A 1,500 kg printing machine stands on levelling bolts, and this part passes the load of a corner leg to its bolt. The leg is an upright steel channel, 80 mm along x and 140 mm along y with 6 mm walls, open toward +x, and ends 27 mm above the floor. From the leg's centre, the M20 bolt stands at x 68, y -25, on a floor pad 8 mm thick. Two 6 mm gussets brace the joint: one runs from the leg to x 88 at y -67, the other to y 118 at x -37. On an uneven floor one bolt may carry 5 kN. Two of the machine's four corners are mirror images of the others. The floor gets wet with cleaner, and 120 are needed a year.

The foot has to carry 5 kN from a bolt that stands 28 mm outside the leg. A flat plate of S235 does this and welds readily to leg and gussets. I laser-cut it 134 x 190 mm, so that it covers the leg and reaches 6 and 2 mm past the gussets.

At 16 mm thick it leaves 3 mm above the pad. The leg is open toward the bolt, so the plate bends from the nearer gusset, whose face is 39 mm from the bolt's axis. If only 80 mm of its width carried the bending, the stress would be 5,000 x 39 / (80 x 16² / 6) = 57 MPa, far below yield. The thickness also gives the M20 thread six turns, so the bolt runs in the plate itself.

The thread goes right through and both faces are plain. Turned over, the same plate fits the mirrored corners, and one drawing and one tapping jig serve all four. Paint after welding keeps the cleaner off.

CAD program (FreeCAD, mm):

```python
"""Corner foot."""

import FreeCAD as App
import Part
from FreeCAD import Vector


LEG_W = 80
LEG_D = 140
FOOT_T = 16
FOOT_REACH = 94
FOOT_DEPTH = 190
LEVEL_X = 68
LEVEL_Y = -25


def foot(start, t, d, holes):
    part = Part.makeBox(FOOT_REACH - start, FOOT_DEPTH, t, Vector(start, -LEG_D / 2, -t / 2))
    part = part.makeFillet(3, [e for e in part.Edges if e.BoundBox.ZLength > t / 2])
    for x in holes:
        part = part.cut(Part.makeCylinder(d / 2, 2 * t, Vector(x, LEVEL_Y, -t)))
    return part


def make_corner_foot():
    return foot(-LEG_W / 2, FOOT_T, 20, [LEVEL_X])  # M20


result = make_corner_foot()
Part.show(result)
```
